Water must not get into a plug along its cable, whose jacket may be anything from 8.5 to 11 mm. We need a seal for this, good for IP67 in hydraulic oil at -20 to +80 °C.

Measure from the floor of a pocket in the metal housing, 15.5 wide and 1.6 deep, with a 12.5 hole in its floor. On the pocket's edge stands a plastic clamp. Its base ring has a 13.9 bore and is 3 high. Above that its twelve fingers leave a bore of 14.2, which from 13.1 widens to 16 at their tips, at 17.8. A nut bends the tips inward by up to 2.5 mm and pushes the base ring down onto the pocket's edge.

Both paths count: along the jacket, and round the outside of the seal. The cable must slide through freely while the nut is slack. 20,000 a year.

Two leak paths ask for two sealing places on one sleeve. I mould it in NBR, which stands the oil.

The foot shuts the outer path. It is 15.3 across and 2 mm thick in a 1.6 mm pocket, so the clamp's base squeezes it by a fifth. Above it, a waist of 13.7 sits in the base ring and keeps the foot in place.

The sleeve's bore is 12 mm throughout, 1 mm over the thickest cable. Its wall is 1.1 mm along the fingers and thickens outward to 2 mm at the end, where it fills their flare. With the tips fully in, they leave 16 - 5 = 11 mm, and the rubber closes that to 7 mm. With 1.1 mm of wall it would stop at 8.8, loose on the thinnest jacket.

The sleeve ends 0.8 mm beyond the fingers, so their tips sink into rubber and don't cut the jacket.

CAD program (build123d, mm):

```python
"""Cable seal. A sleeve with a waist for the cage's base, and a foot that the base presses on the backshell."""

from build123d import *

EDGE = 0.3
MOULD_PLAY = 0.2
POCKET_D, POCKET_DEPTH = 15.5, 1.6  # takes the cable seal's foot, squeezed by a fifth
SEAL_BORE, SEAL_D, SEAL_L = 12, 14.2, 18.6  # passes the thickest cable; ends beyond the fingers, so that their tips sink into it
SEAL_FOOT_T, SEAL_WAIST_D = 2, 13.7
SEAL_END_D = 16  # 70 Shore A; the end thickens outward, so that it closes on a cable of 8
CAGE_L = 16.2
CAGE_BASE_H = 3
HEAD_FROM = 11.5


def half_section(*corners):
    """Half the section of a round piece, from (diameter, height) corners."""
    return Polygon(*[(d / 2, z) for d, z in corners], align=None)


def corner(sketch, d, z):
    return sketch.vertices().sort_by_distance((d / 2, z, 0))[0]


foot_d, waist_top = POCKET_D - MOULD_PLAY, SEAL_FOOT_T + CAGE_BASE_H
with BuildPart() as seal:
    with BuildSketch(Plane.XZ) as section:
        half_section(
            (SEAL_BORE, 0), (foot_d, 0), (foot_d, SEAL_FOOT_T), (SEAL_WAIST_D, SEAL_FOOT_T), (SEAL_WAIST_D, waist_top),
            (SEAL_D, waist_top + (SEAL_D - SEAL_WAIST_D) / 2), (SEAL_D, POCKET_DEPTH + HEAD_FROM),
            (SEAL_END_D, POCKET_DEPTH + CAGE_L), (SEAL_END_D, SEAL_L), (SEAL_BORE, SEAL_L))
        chamfer([corner(section, SEAL_END_D, SEAL_L), corner(section, SEAL_BORE, SEAL_L)], EDGE)
    revolve(axis=Axis.Z)

result = seal.part
```
